Cameras and lamps in a duct robot look out through round ports, which must stay clear and tight under spray.

- Each port is a seat 28.5 mm across and 3.5 mm deep, with a 23 mm bore behind it.
- A silicone O-ring, 24 mm bore and 2.5 mm cord, is pushed in from outside after the window. It seals between the window and the seat's wall, and should be squeezed by about 20%.
- Washers beside the seat reach 1.2 mm over its edge and keep the ring in.
- The window must not stand out of the seat, and must leave the 23 mm bore clear.
- It takes knocks from duct screws, and up to 0.15 bar from inside.
- 300 a year.

Polycarbonate takes knocks that would chip glass. The blank is clear sheet of the finished thickness, 3 mm, with its film left on. Both optical faces keep the sheet's own polish, and only the edge is milled.

The ring needs a gap of 2.0 mm for 20% squeeze, so the body is 28.5 − 2 × 2.0 = 24.5 mm across. A flange 28.3 mm wide and 0.6 mm thick centres the window and lies under the ring, which holds it down against pressure from inside.

A square edge would shave the ring as it goes on. The last 0.8 mm therefore tapers at 20° to 23.9 mm, just under the ring's free bore, and both edges of the taper are rounded to R0.3. The full diameter ends about 2.15 mm from the back, close to the ring's middle, so the ring must be pushed right down to the flange. The face lies 0.5 mm below the rim, safe from scrapes.

The part in CadQuery (millimetres):

```python
"""Window. Its flange lies on the seat's floor, under the O-ring, which goes on over a taper with rounded edges."""

import math
import cadquery as cq

FREE_FIT = 0.2  # off the seat's diameter, for the flange
WINDOW_D = 24.5
WINDOW_SEAT = 28.5
WINDOW_T = 3
WINDOW_FLANGE_T = 0.6
WINDOW_LEAD_L, WINDOW_LEAD_ANGLE, WINDOW_LEAD_R = 0.8, 20, 0.3  # lead-in for the O-ring, to ISO 3601-2


flange = WINDOW_SEAT - FREE_FIT
nose = WINDOW_D - 2 * WINDOW_LEAD_L * math.tan(math.radians(WINDOW_LEAD_ANGLE))
profile = [(0, 0), (flange, 0), (flange, WINDOW_FLANGE_T), (WINDOW_D, WINDOW_FLANGE_T), (WINDOW_D, WINDOW_T - WINDOW_LEAD_L), (nose, WINDOW_T), (0, WINDOW_T)]
window = (
    cq.Workplane("XZ")
    .polyline([(d / 2, z) for d, z in profile])
    .close()
    .revolve(360, (0, 0), (0, 1))
    .edges("%CIRCLE")
    .filter(lambda e: e.Center().z > WINDOW_T / 2)
    .fillet(WINDOW_LEAD_R)
)

result = window
```
